A toy aircraft of 110 g rolls on three of these, undriven and unlubricated, on floors and paving. Measured from the wheel's axis, the ground is 6 mm below and the fork's crown 7.2 mm above; the fork is 4.8 mm wide inside at its narrowest. A fixed steel pin of 1.5 mm diameter passes through. A hard landing can put 20 N on one wheel. Grit and damp grass must not make it bind. The yearly quantity is 180,000.

Running dry on a steel pin decides the material: acetal slides well on steel and takes up hardly any water, so the bore stays true and needs no bush. The wheel is moulded in one piece, parted in its middle plane, so both halves draw cleanly.

The diameter of 12 mm follows from the axle's height. The bore is 1.7 mm on the 1.5 mm pin, loose enough to pass fine grit, with a small chamfer at each end. The hub is 4.2 mm long, wider than the 3.2 mm tread, so only the hub can rub on the fork.

Five spokes of 1.1 x 1.6 mm join the hub to a rim 1.6 mm thick, which keeps sections even and saves material. If one spoke took all 20 N it would see 11 MPa; the bore sees 20 / (1.5 × 3.6) = 4 MPa. The tread's edges are rounded by 1.1 mm.

The part in build123d (millimetres):

```python
"""Wheel."""

from build123d import *

WHEEL_D, TYRE_W, RIM_D, WHEEL_HUB, SPOKE = 12, 3.2, 8.8, (3.8, 4.2), (1.1, 1.6)
WHEEL_BORE = 1.7

with BuildPart() as wheel:
    Cylinder(WHEEL_D / 2, TYRE_W)
    fillet(edges().filter_by(GeomType.CIRCLE), 1.1)
    Cylinder(RIM_D / 2, TYRE_W, mode=Mode.SUBTRACT)
    Cylinder(WHEEL_HUB[0] / 2, WHEEL_HUB[1])
    with PolarLocations((RIM_D + WHEEL_HUB[0]) / 4, 5):
        Box((RIM_D - WHEEL_HUB[0]) / 2 + 0.6, *SPOKE)
    Hole(WHEEL_BORE / 2)
    chamfer(edges().filter_by(GeomType.CIRCLE).filter_by(lambda e: abs(e.radius - WHEEL_BORE / 2) < 0.01), 0.3)

result = wheel.part
```
